Twelve keystone jacks clip into this piece from behind, and it snaps in behind a patch panel's steel face. Two are used per panel: 100,000 a year. Origin: middle of the jack row, at window mid-height, on the face's rear surface; y up, z back.

- Jacks at 18 mm pitch, with noses 14.5 mm wide, grip two edges, 1.5 mm thick and 19.3 to 19.8 mm apart, with front faces at z = 7 and the lower edge at y = -8.25. Rib and latch need 1.7 mm below and 3 mm above that gap.
- Panel flanges have inner faces at y = ±20.85, and meet the face in bends of 0.8 mm inside radius. Their slots, 5 mm long and 1.6 mm wide, have rear edges at z = 5.3, at x = 0 and ±81 above, 0 and ±89 below.
- Room: x = ±109, z up to 9.
- On its way in it passes 4 mm studs at x = ±54, which rise from the lower flange to y = -13.85. It must not fit upside down.
- A plug pushes back with 50 N. No rattle.
- Plastic must be V-0.

Twelve pockets with catches, plus springs to hold the piece in, suit a single moulding. V-0 polycarbonate is tough enough for the snaps. Pockets, spring cells and barb ramps release toward the front, catch edges and barb backs toward the rear, so the mould needs no slides.

Pockets are 14.9 mm wide, which leaves 3.1 mm dividers. The catch edges stand 19.5 mm apart, with a 0.6 mm lead-in behind.

Six barbs stand 0.75 mm past the flanges' inner faces. Each rides on a rail 1.5 mm thick, free over 32.8 mm, which bends that far at about 22 N. The middle barbs are 4.8 mm long and alone set the carrier sideways; the outer ones are 4 mm, so pitch errors do not jam them. Square backs take the plug's push. In place, each ramp meets its slot's front edge 0.1 mm before the barb is fully out, so about 0.65 mm engages and the rail stays bent, at about 3 N. That is harmless, and helps against rattle.

Four pips reach 0.15 mm past the face's plane, so the frame bows and stays tight. The lower rail is in three pieces, whose gaps pass the studs. The upper rail is unbroken and hits them if the carrier is inverted.

The model, in FreeCAD:

```python
"""Keystone carrier. Twelve ports. z runs back from the steel face; y is up, from the middle of the windows."""

import math
import FreeCAD as App
import Part
from FreeCAD import Vector

HEIGHT = 43.7
SHEET, BEND = 1.0, 0.8
CORNER = 0.5
PORTS, PITCH, BANK_X = 12, 18.0, 109.0      # ports, their pitch, half the room along x
WINDOW_H = 16.5
SNAP_PITCH, SLOT_Y = 81.0, 5.5
SLOT_W = 1.6
LOWER_PITCH = 89.0                          # pitch of the lower flange's three slots, nearer the end ports
CARRIER_DEPTH = 8.5
WALL, DRAFT = 2.2, 0.5
RAIL_T, RAIL_SPAN = 1.5, 35.0               # the springy length of rail that carries a barb
RAIL_PLAY, FACE_PLAY, END_PLAY = 0.25, 0.3, 0.4   # to each flange, to the face, at each end
PIP_D, PRELOAD = 1.5, 0.15                  # four pips bow the frame so far, and keep the barbs on the slots' rear edges
PORT_W, CATCH_GAP, CATCH_T, LEAD_IN = 14.9, 19.5, 1.5, 0.6
RIB_ROOM, LATCH_ROOM = 1.7, 3.0             # recesses for the jack's fixed rib and its latch
BARB_H, BARB_LAND, BARB_RAMP = 1.0, 0.2, 25.0
BARB_L = (4.0, 4.8, 4.0)                    # the middle pair alone sets the carrier sideways
MID = HEIGHT / 2
PARTING = SLOT_Y + SLOT_W / 2 - SHEET                      # the backs of the barbs
POCKET_DEPTH = CARRIER_DEPTH - CATCH_T
SILL = -WINDOW_H / 2                                       # the lower bar lies level with the window's sill
FLOOR, ROOF = SILL - RIB_ROOM, SILL + CATCH_GAP + LATCH_ROOM
RAIL_TOP = MID - SHEET - RAIL_PLAY
CELLS = ([(n * SNAP_PITCH / 2, SNAP_PITCH - RAIL_SPAN if n % 2 else RAIL_SPAN, ROOF + WALL, RAIL_TOP - RAIL_T) for n in (-2, -1, 0, 1, 2)]
         + [(n * LOWER_PITCH, RAIL_SPAN, RAIL_T - RAIL_TOP, FLOOR - WALL) for n in (-1, 0, 1)])
SLOPE = math.tan(math.radians(DRAFT))
Z_AXIS = Vector(0, 0, 1)

ports = [(i - (PORTS - 1) / 2) * PITCH for i in range(PORTS)]


def tapered_block(x, y, z1, size1, z2, size2):
    """Block centred on x, y, with one (width, height) at z1 and another at z2."""
    (w1, h1), (w2, h2) = size1, size2
    wedge = Part.makeWedge(-w1 / 2, z1, -h1 / 2, -h2 / 2, -w2 / 2,
                           w1 / 2, z2, h1 / 2, h2 / 2, w2 / 2)
    return wedge.rotated(Vector(0, 0, 0), Vector(1, 0, 0), 90).translated(Vector(x, y, 0))


def rounded_block(x, y, width, height, z1, r1, z2, r2):
    """Drafted block with conical corners; width and height are between the corners' axes."""
    parts = [
        tapered_block(x, y, z1, (width + 2 * r1, height), z2, (width + 2 * r2, height)),
        tapered_block(x, y, z1, (width, height + 2 * r1), z2, (width, height + 2 * r2)),
    ]
    for i, j, angle in ((1, 1, 0), (-1, 1, 90), (-1, -1, 180), (1, -1, 270)):
        corner = Part.makeCone(r1, r2, z2 - z1, Vector(0, 0, z1), Z_AXIS, 90)
        corner = corner.rotated(Vector(0, 0, 0), Z_AXIS, angle)
        parts.append(corner.translated(Vector(x + i * width / 2, y + j * height / 2, 0)))
    return parts[0].multiFuse(parts[1:]).removeSplitter()


# Port frame between two snap rails, drafted both ways from the parting. Gaps in the lower rail
# pass the studs, which stop a carrier that is upside down
blocks = [(0, (FLOOR + ROOF) / 2, 2 * (BANK_X - END_PLAY), ROOF - FLOOR + 2 * WALL)]
blocks += [(x, (low + high) / 2, length + WALL, high - low + 2 * RAIL_T) for x, length, low, high in CELLS]

back = (CARRIER_DEPTH - PARTING) * SLOPE
width, height = 2 * (BANK_X - END_PLAY), 2 * RAIL_TOP
carrier = tapered_block(0, 0, PARTING, (width, height),
                        CARRIER_DEPTH, (width - 2 * back, height - 2 * back))

# Gaps beside the rails, from the frame outward
half = (RAIL_SPAN + WALL) / 2
gaps = []
for start, end, inner, outer in (
    (half, LOWER_PITCH - half, FLOOR - WALL, -MID),
    (LOWER_PITCH + half, BANK_X, FLOOR - WALL, -MID),
    (SNAP_PITCH + half, BANK_X, ROOF + WALL, MID),
):
    for side in (-1, 1):
        gaps.append(rounded_block(side * (start + end) / 2, (inner + outer) / 2,
                                  end - start, abs(outer - inner),
                                  PARTING, 0, CARRIER_DEPTH, back))
carrier = carrier.cut(gaps)

front = (PARTING - FACE_PLAY) * SLOPE
carrier = carrier.multiFuse([
    tapered_block(x, y, FACE_PLAY, (width - 2 * front, height - 2 * front), PARTING, (width, height))
    for x, y, width, height in blocks
]).removeSplitter()

# Long front edges of the rails
edges = [e for e in carrier.Edges
         if abs(e.CenterOfMass.z - FACE_PLAY) < 1e-4 and abs(e.CenterOfMass.y) > RAIL_TOP - BEND]
carrier = carrier.makeChamfer(BEND, edges)

# Open cells leave each rail free to spring between its ribs
cells = [
    rounded_block(x, (low + high) / 2, length - 2 * WALL, high - low - WALL,
                  0, WALL / 2, CARRIER_DEPTH, WALL / 2 - CARRIER_DEPTH * SLOPE)
    for x, length, low, high in CELLS
]
carrier = carrier.cut(cells)

# Pockets for the jacks, open toward the face
pocket = rounded_block(0, (FLOOR + ROOF) / 2, PORT_W - 2 * CORNER, ROOF - FLOOR - 2 * CORNER,
                       0, CORNER + POCKET_DEPTH * SLOPE, POCKET_DEPTH, CORNER)
carrier = carrier.cut([pocket.translated(Vector(x, 0, 0)) for x in ports])

# Openings between the retention bars, with a lead-in for rib and latch
profile = [
    (SILL, POCKET_DEPTH),
    (SILL + CATCH_GAP, POCKET_DEPTH),
    (SILL + CATCH_GAP, CARRIER_DEPTH - LEAD_IN),
    (SILL + CATCH_GAP + LEAD_IN, CARRIER_DEPTH),
    (SILL - LEAD_IN, CARRIER_DEPTH),
    (SILL, CARRIER_DEPTH - LEAD_IN),
]
points = [Vector(-PORT_W / 2, y, z) for y, z in profile]
opening = Part.Face(Part.makePolygon(points + points[:1])).extrude(Vector(PORT_W, 0, 0))
carrier = carrier.cut([opening.translated(Vector(x, 0, 0)) for x in ports])

# Barbs: a ramp in front, a square back, and behind it a pad, in place 0.1 mm clear of the flange
root, pad, tip = RAIL_TOP - RAIL_PLAY, RAIL_TOP + RAIL_PLAY, RAIL_TOP + BARB_H
toe = PARTING - BARB_LAND - (tip - root) / math.tan(math.radians(BARB_RAMP))
heel = pad - (CARRIER_DEPTH - PARTING) * SLOPE
profile = [(root, toe), (tip, PARTING - BARB_LAND), (tip, PARTING), (pad, PARTING),
           (heel, CARRIER_DEPTH), (root, CARRIER_DEPTH)]
barbs = []
for n, length in zip((-1, 0, 1), BARB_L):
    points = [Vector(-length / 2, y, z) for y, z in profile]
    barb = Part.Face(Part.makePolygon(points + points[:1])).extrude(Vector(length, 0, 0))
    barbs.append(barb.translated(Vector(n * SNAP_PITCH, 0, 0)))
    barbs.append(barb.rotated(Vector(0, 0, 0), Z_AXIS, 180).translated(Vector(n * LOWER_PITCH, 0, 0)))

# Pips press on the back of the face, midway between the barbs
pips = [
    Part.makeCylinder(PIP_D / 2, FACE_PLAY + PRELOAD, Vector(x, y, -PRELOAD))
    for x in (-SNAP_PITCH / 2, SNAP_PITCH / 2)
    for y in (FLOOR - WALL / 2, ROOF + WALL / 2)
]
result = carrier.multiFuse(barbs + pips).removeSplitter()
Part.show(result)
```
